- Carries one of the two pivots of a rocking axle under the twin girders of a 70 t container vehicle.
- Datum: the rocking axis, on the vehicle's centreline. The part stands across the vehicle, its mid-plane 270 mm from the axle's middle, straight over the pivot bearing.
- Below: a bolting foot 470 wide, top face at 211 mm. In the part's plane an M24 bolt comes up through it 195 mm to each side, and ends 4 mm above it.
- Above: two girder flanges at 742 mm, each reaching from 320 to 640 mm off centre.
- Toward the axle: a 30 mm floor plate, underside at 315 mm and 570 mm to each side, butts against the part.
- Two 30 mm gussets stand on the other face, 140 mm off centre.
- Loads when braking: 375 kN upward, and 74 kN along the vehicle at the axis.
- Outdoors, salt air. 80 a year.

The load comes up in one place and has to spread to two girders 960 mm apart, so the part is an upright plate that widens upward. I plasma cut it from 40 mm S355 and weld it in.

The neck above the foot is 350 wide: 375 kN over 350 x 40 is 27 MPa. Braking decides the thickness. At the top of the neck, 236 mm above the axis, 74 kN bends the plate with 17.5 kN m, or 187 MPa, even if the gussets did nothing.

From the neck the lower edge rises to just under the floor plate and 600 mm off centre, so the whole end of the floor can be welded to it. The top is 630 mm to each side, 10 short of the flanges' edges, which leaves a ledge for the fillet weld. A slot 260 high and 180 wide lies in the middle, between the two load paths.

The part in CadQuery (millimetres):

```python
"""Axle hanger. z = 0 is the top face of the foot, 211 above the rocking axis; y = 0 is the plate's mid-plane."""

import cadquery as cq

PLATE = 10
SLAB = 30
GIRDER_Z = 1550
GIRDER_X = 480
FLANGE_W = 320
GIRDER_OUT = GIRDER_X + FLANGE_W / 2
TYRE_D = 1616
AXLE_Z = TYRE_D / 2
AXLE_H = 440
SKIM = 2
PILLOW_H = 135
PILLOW_FOOT_T = 50
SADDLE_H = 95
HANGER_T = 40
HANGER_NECK = 350
CRADLE_Z = AXLE_Z + AXLE_H / 2 + SADDLE_H


def symmetric(*half):
    """The corners of an outline whose right half is given."""
    return [*half, *[(-x, z) for x, z in reversed(half)]]


PILLOW_TOP = PILLOW_H + PILLOW_FOOT_T - SKIM
HANGER_Z = AXLE_Z + PILLOW_TOP + SLAB - SKIM


def make_axle_hanger():
    return (
        cq.Workplane("XZ")
        .polyline(
            symmetric(
                (HANGER_NECK / 2, 0),
                (HANGER_NECK / 2, 25),
                (GIRDER_OUT - 40, CRADLE_Z - HANGER_Z - PLATE),
                (GIRDER_OUT - PLATE, GIRDER_Z - HANGER_Z),
            )
        )
        .close()
        .moveTo(0, 330)
        .slot2D(260, 180, 90)
        .extrude(HANGER_T / 2, both=True)
    )


result = make_axle_hanger()
```
